The frame holds a servomotor's stator and carries its heat away. Datum: rear end, on the axis; y points up.

- Length between the end shields: 68 mm.
- Stator stack: 76.09 mm across, from 34.8 to 60 mm. An ear, 4 wide and 1.2 high, points to 250° counted from +x. It must hold 3.82 N m even with frame and stack 70 °C above room temperature.
- Shield spigots: 74.93 mm, 5 long, at the rear; 75.93 mm, 2.5 long, in front. Each shield has four M3 screws at x 21.2, y 35.8 and its quarter turns.
- Four M6 screw heads, 10 mm across, pass along the outside on a 90 mm circle.
- Power socket in the top, 26 mm along, put in from inside: nose 15.9 × 3.9 mm, body bearing on a 75 mm bore. Two M2 plug screws at x ±14.
- Outside: within 82 mm square.
- 3,000 a year, 40 °C air.

The section is the same from end to end, so an extrusion gives nearly all of it: a 79.4 mm shell with a flat lobe on each side, 80 mm across. Each lobe is set off to one side. Its wide end holds the M3 threads, and the corner beside it stays open for the M6 heads, which pass 0.3 mm from the shell.

The groove for the ear is extruded too. It lies under a lobe, where about 2 mm of wall remains; the bare shell is only 1.7 mm thick.

The hole is extruded at 74 mm and bored to 75 and 76. The step at 34.8 mm stops the stack. All seats are bored in one chucking, so rotor and stator share an axis. The stack is shrunk in with 0.09 mm or more; 70 °C takes back 0.06, and the ear is there if the grip fades.

The socket's slot is 16 × 4 mm with a wider mouth outside. 6063-T6 extrudes thin walls well and conducts heat well.

The model, in CadQuery:

```python
"""Motor frame."""

import math
import cadquery as cq

LEAD = 0.5  # lead-in chamfers
DRILL_POINT = 118
PITCH = {2: 0.4, 2.5: 0.45, 3: 0.5, 5: 0.8, 6: 1.0}  # ISO metric coarse
CASE_SCREW = 3  # M3 holds the end shields
FRAME = 80
FRAME_LENGTH = 68
SHELL_D = 79.4
LOBE_WIDE, LOBE_NARROW = 25.5, 17  # ends of a flat, from its centre line
LEDGE_X, LEDGE_Y = 24, 34
LOBE_R = 0.6
TIE_X, TIE_Y = 21.2, 35.8  # screw in the wide side of each lobe
TIE_DEPTH = 9
FRAME_BORE = 75
SLOT_AT = -52
SLOT_MOUTH, SLOT_THROAT, SLOT_STEP = (18, 5), (16, 4), 1.2
LOCK_SCREW, LOCK_X, LOCK_THREAD = 2, 14, 3  # two blind threads beside the slot take the power plug's screws
FLANGE_T = 10
STATOR_D = 76
SHEET, SHEETS = 0.35, 72
STACK = SHEET * SHEETS
STACK_FRONT_AT = -18
STACK_AT = STACK_FRONT_AT - STACK
SLOT_R = 0.4
EAR, EAR_ANGLE, EAR_PLAY = (4, 1.2), 250, 0.3  # wide, high: each sheet's ear lies in a groove of the frame, and keys the stack at any heat
REAR_AT = -FLANGE_T - FRAME_LENGTH
QUARTERS = (0, 90, 180, 270)


def four(x, y):
    """A place and its three copies about the axis."""
    return [(x, y), (-y, x), (-x, -y), (y, -x)]


def turned(rows):
    """A solid turned about Z from (diameter, z) rows."""
    points = [(d / 2, z) for d, z in rows]
    return cq.Workplane("XZ").polyline(points).close().revolve(360, (0, 0, 0), (0, 1, 0))


def drill_depth(size, depth):
    """How deep the tap drill's full diameter goes under a blind thread."""
    return depth + 2 * PITCH[size]


def point_length(diameter):
    return diameter / 2 / math.tan(math.radians(DRILL_POINT / 2))


def tapped(size, depth):
    """A blind tapped hole, from z = 0 downward."""
    core, floor = size - PITCH[size], -drill_depth(size, depth)
    return turned([(0, 0), (size, 0), (size, -depth), (core, -depth), (core, floor), (0, floor - point_length(core))])


def lobed_body():
    """The motor's cross-section, extruded to the frame's length."""
    lobe = (
        cq.Workplane("XY")
        .polyline([
            (LOBE_WIDE, 0), (LOBE_WIDE, FRAME / 2), (-LOBE_NARROW, FRAME / 2),
            (-LOBE_NARROW, LEDGE_Y), (-LEDGE_X, LEDGE_Y), (-LEDGE_X, 0),
        ])
        .close()
        .extrude(FRAME_LENGTH)
    )
    body = cq.Workplane("XY").circle(SHELL_D / 2).extrude(FRAME_LENGTH)
    for angle in QUARTERS:
        body = body.union(lobe.rotate((0, 0, 0), (0, 0, 1), angle))
    return body.edges("|Z").fillet(LOBE_R)


FRAME_SHOULDER = STACK_AT - REAR_AT


def ear_groove(play=0.0):
    """The groove for the stator's ear, from the axis outward."""
    width, reach = EAR[0] + play, STATOR_D / 2 + EAR[1] + play
    return (
        cq.Workplane("XY")
        .box(reach, width, FRAME_LENGTH, centered=(False, True, False))
        .edges("|Z")
        .fillet(SLOT_R)
        .rotate((0, 0, 0), (0, 0, 1), EAR_ANGLE)
    )


bore = turned([
    (0, 0), (FRAME_BORE + 2 * LEAD, 0), (FRAME_BORE, LEAD),
    (FRAME_BORE, FRAME_SHOULDER), (STATOR_D, FRAME_SHOULDER),
    (STATOR_D, FRAME_LENGTH - LEAD), (STATOR_D + 2 * LEAD, FRAME_LENGTH), (0, FRAME_LENGTH),
])
frame = lobed_body().cut(ear_groove(EAR_PLAY)).cut(bore)

tie_hole = tapped(CASE_SCREW, TIE_DEPTH)
for x, y in four(TIE_X, TIE_Y):
    frame = frame.cut(tie_hole.translate((x, y, FRAME_LENGTH)))
    frame = frame.cut(tie_hole.rotate((0, 0, 0), (1, 0, 0), 180).translate((x, y, 0)))

top = cq.Plane(origin=(0, FRAME / 2, SLOT_AT - REAR_AT), xDir=(1, 0, 0), normal=(0, 1, 0))
for slot, depth in ((SLOT_MOUTH, SLOT_STEP), (SLOT_THROAT, 5)):
    frame = frame.cut(cq.Workplane(top).slot2D(*slot).extrude(-depth))

lock_hole = tapped(LOCK_SCREW, LOCK_THREAD).rotate((0, 0, 0), (1, 0, 0), -90)
for x in (-LOCK_X, LOCK_X):
    frame = frame.cut(lock_hole.translate((x, FRAME / 2, SLOT_AT - REAR_AT)))

result = frame
```
